- Job: covers the fixed handle of a one-hand squeeze tool, where the four fingers pull with up to 500 N in all, and carries the hinge of its latch.
- Datum (mm): x along the handle's end from the grip's mouth region, z toward the other handle.
- Handle end: 20.6 wide x 12.6 high at x = 1, tapering to 12.0 x 6.4 at x = 99, slightly crowned on the finger side, with three 0.8 barbs above and three below.
- Latch: a closed loop of 1.6 wire, 8.8 wide inside at its foot, hinged at x = 89.7, z = 8.7. It swings 95° and pulls with about 5 N.
- Fingers must not slip forward, and the grip must not pull off.
- Yearly need: 20,000. Grease and swarf are about.

Fingers, barbs and a lightly loaded hinge can all be served by one soft moulding. It is injection moulded in TPE round a side core. The socket follows the handle's taper and is 0.2 mm tight on each side, so the barbs press into it.

On the finger side, three ridges about 21 mm apart sit between the fingers. Ahead of them a horn reaches 17 mm from the axis and stops the hand from sliding forward. The grip is 24.4 mm wide at the mouth, about 2 mm of wall over the handle on each side, and 16 mm at the end.

The latch's eye stands on the opposite side, on the parting plane, so it is moulded with the grip. It is 4 mm thick, well inside the loop's 8.8 mm. The 4 mm hole lets the 1.6 mm wire swing freely and leaves 3 mm of material round it, for a pull of only 5 N.

CAD program (FreeCAD, mm):

```python
"""Lower grip."""

import FreeCAD as App
import Part
from FreeCAD import Vector
from math import cos, hypot, radians, sin, tan

CAST_DRAFT = 1.5
HANDLE_EDGE = 0.8
BODY_TANG = [(1, 6.3, 10.3), (99, 3.2, 6)]  # x, half height, half width in the grip's frame
TANG_CROWN = 0.14  # of its half width
LOWER_MOUTH = (-0.9, 13)
LOWER_OUTLINE = [
    (-6, 8.8), (8, 8.7), (20, 8.7), (32, 8), (43, 8.5), (55, 7.3), (65, 7.6), (77, 5.9), (89, 5.3), (98, 4.8), (101.5, 4.4),
    (102.7, 3.5), (103.4, -0.1), (102.7, -3.8), (101.5, -4.7), (97, -5.7), (91, -7.1), (86.3, -8.4), (81, -6.8), (75.5, -5.4),
    (70.5, -7.8), (65.4, -9.5), (59.7, -7.9), (54, -6.6), (49, -8.3), (43.7, -10.2), (37.5, -8.6), (31.4, -7.4), (26.5, -9),
    (23.5, -12.2), (21.8, -15.4), (19.1, -17), (16.3, -15.8), (14.2, -12.8), (11, -9.9), (6, -8.3), (0, -8.3), (-6, -8.4)]
GRIP_LENGTH, GRIP_FLAT = 103, (6.8, 3.7)  # half height of the flat sides at mouth and end
MOUTH_HALF, MOUTH_BEVEL = 7, 4
LOWER_HALF = (12.2, 8)
GRIP_TIGHT = 0.2
EYE_AT, EYE_R, EYE_FOOT, EYE_HOLE, EYE_HALF = (89.7, 8.7), 5, 5, 4, 2


def between(a, b, share):
    return a + (b - a) * share


def taper_at(rows, share):
    """The row that lies this share of the way between a taper's two ends."""
    return [between(a, b, share) for a, b in zip(*rows)]


def handle_section(x, bottom, top, crown, half):
    """Crowned below, and falling off the parting on top."""
    low, high = bottom + crown, top - half * tan(radians(CAST_DRAFT))
    points = [Vector(x, y, z) for y, z in [(-half, low), (-half, high), (0, top), (half, high), (half, low)]]
    edges = [Part.LineSegment(a, b).toShape() for a, b in zip(points, points[1:])]
    edges.append(Part.Arc(points[-1], Vector(x, 0, bottom), points[0]).toShape())
    # Round the corners on a short bar and take its end face
    bar = Part.Face(Part.Wire(edges)).extrude(Vector(10, 0, 0))
    corners = [
        e for e in bar.Edges
        if abs(e.tangentAt(e.FirstParameter).x) > 0.99 and abs(e.CenterOfMass.y) > 1
    ]
    bar = bar.makeFillet(HANDLE_EDGE, corners)
    return min(bar.Faces, key=lambda f: f.CenterOfMass.x).OuterWire


def tang_section(x, high, half):
    return handle_section(x, -high, high, TANG_CROWN * half, half)


def mouth_waste(x, slant):
    """All that lies before a grip's slanted mouth, whose upper and lower lips are bevelled."""
    side = [(0, MOUTH_HALF), (MOUTH_BEVEL, MOUTH_HALF + MOUTH_BEVEL), (MOUTH_BEVEL, 60), (-60, 60)]
    points = [Vector(u, -60, v) for u, v in side + [(u, -v) for u, v in side[::-1]]]
    waste = Part.Face(Part.makePolygon(points + points[:1])).extrude(Vector(0, 120, 0))
    waste = waste.makeFillet(2, [e for e in waste.Edges if abs(e.tangentAt(e.FirstParameter).y) > 0.99])
    waste.Placement = App.Placement(Vector(x, 0, 0), App.Rotation(Vector(0, 1, 0), slant))
    return waste


def grip_outside(points, halves, mouth):
    """Flat sides that round over to the outline on the parting."""
    lengths = [0.0]
    for a, b in zip(points, points[1:]):
        lengths.append(lengths[-1] + hypot(b[0] - a[0], b[1] - a[1]))
    sections = []
    for turn in range(-90, 91, 15):
        full, row = cos(radians(turn)), []
        for x, z in points:
            share = x / GRIP_LENGTH
            flat = z * min(0.8, between(*GRIP_FLAT, share) / abs(z))
            x -= (1 - full) * share**4
            row.append(Vector(x, between(*halves, x / GRIP_LENGTH) * sin(radians(turn)), between(flat, z, full)))
        curve = Part.BSplineCurve()
        curve.interpolate(Points=row, Parameters=lengths)
        sections.append(Part.Wire([curve.toShape(), Part.LineSegment(row[-1], row[0]).toShape()]))
    return Part.makeLoft(sections, True, False, False, 8).cut(mouth_waste(*mouth))


def socket_rows(tang):
    """A tang's taper, a little tight, from before the mouth to the tip."""
    rows = [taper_at(tang, share) for share in (-0.1, 1)]
    return [(x, high - GRIP_TIGHT, half - GRIP_TIGHT) for x, high, half in rows]


def lower_socket():
    return Part.makeLoft([tang_section(*row) for row in socket_rows(BODY_TANG)], True)


def eye_section(depth):
    """The eye and its flared foot at this depth from the parting, drawn in by the draft."""
    x, z = EYE_AT
    inset = depth * tan(radians(3))
    r, foot = EYE_R - inset, EYE_FOOT + inset
    reach = EYE_R + EYE_FOOT
    mid_x, mid_z = reach - foot * cos(radians(30)), z - foot * sin(radians(30))
    end_x, end_z = reach - foot * cos(radians(60)), z - foot * sin(radians(60))
    low = z - EYE_FOOT * sin(radians(60)) - 3

    def at(u, v):
        return Vector(x + u, -depth, v)

    return Part.Wire([
        Part.Arc(at(-r, z), at(0, z + r), at(r, z)).toShape(),
        Part.Arc(at(r, z), at(mid_x, mid_z), at(end_x, end_z)).toShape(),
        Part.LineSegment(at(end_x, end_z), at(end_x, low)).toShape(),
        Part.LineSegment(at(end_x, low), at(-end_x, low)).toShape(),
        Part.LineSegment(at(-end_x, low), at(-end_x, end_z)).toShape(),
        Part.Arc(at(-end_x, end_z), at(-mid_x, mid_z), at(-r, z)).toShape(),
    ])


def lower_grip_outside():
    eye = Part.makeLoft([eye_section(0), eye_section(EYE_HALF)], True, True)
    eye = eye.makeFillet(0.8, min(eye.Faces, key=lambda f: f.CenterOfMass.y).Edges)
    eye = eye.fuse(eye.mirror(Vector(0, 0, 0), Vector(0, 1, 0)))
    x, z = EYE_AT
    hole = Part.makeCylinder(EYE_HOLE / 2, 120, Vector(x, -60, z), Vector(0, 1, 0))
    return grip_outside(LOWER_OUTLINE, LOWER_HALF, LOWER_MOUTH).fuse(eye).cut(hole)


result = lower_grip_outside().cut(lower_socket()).removeSplitter()
Part.show(result)
```
